An industrial robot stands on a square steel column. This part joins the column to a concrete floor.

- Column: 350 × 350 mm square tube, 6 mm wall, corner radius 12 mm, upright and centred. It is welded on.
- Floor: four M16 anchors, drilled to suit the part. Their nuts and 30 mm washers must be reached from above, outside the column.
- Floor space: 500 × 500 mm.
- Load: 290 kg of weight and 1,250 N·m of overturning in any direction. When the robot hits a stop, overturning briefly reaches 4,500 N·m, or twist about the column's axis 5,400 N·m.
- Indoors, handled by hand during installation.
- 400 a year.

The job is to spread an overturning moment to four anchors that a spanner can reach. A flat S235 plate does it: laser-cut, easy to weld, with nothing to machine but its edges.

The plate is 450 mm square, inside the 500 allowed. Its 18 mm anchor holes lie on a 396 mm square, 23 mm outside the column's face. They sit off the column's rounded corners, so a 30 mm washer leaves 22 mm for the weld.

Tipping over a corner is worst: 4,500 / 0.56 m = 8 kN on one anchor. It pulls 37 mm outside the column's corner, where the plate is about 150 mm wide. At 15 mm thick that gives some 53 MPa, so the thickness serves stiffness rather than strength.

A 300 mm hole saves weight and still leaves 19 mm of plate inside the column's wall. Corners are rounded to 20 mm, and every cut edge has a 1 mm chamfer for the hands and the paint.

The part in CadQuery (millimetres):

```python
"""Pedestal foot."""

import cadquery as cq

CLEAR = {3: 3.4, 4: 4.5, 5: 5.5, 6: 6.6, 8: 9.0, 10: 11.0, 12: 13.5, 16: 18.0}
FOOT_W, FOOT_T, FOOT_HOLE = 450, 15, 300
ANCHORS = [(i * 396 / 2, j * 396 / 2) for i, j in ((1, 1), (-1, 1), (-1, -1), (1, -1))]
PLATE_EDGE = 1  # chamfer on every cut edge


def pedestal_foot_blank():
    return (
        cq.Workplane("XY")
        .box(FOOT_W, FOOT_W, FOOT_T, centered=(True, True, False))
        .edges("|Z")
        .fillet(20)
        .faces(">Z")
        .workplane(origin=(0, 0, FOOT_T))
        .hole(FOOT_HOLE)
        .pushPoints(ANCHORS)
        .hole(CLEAR[16])
    )


foot = pedestal_foot_blank().faces("<Z or >Z").edges().chamfer(PLATE_EDGE)

result = foot
```
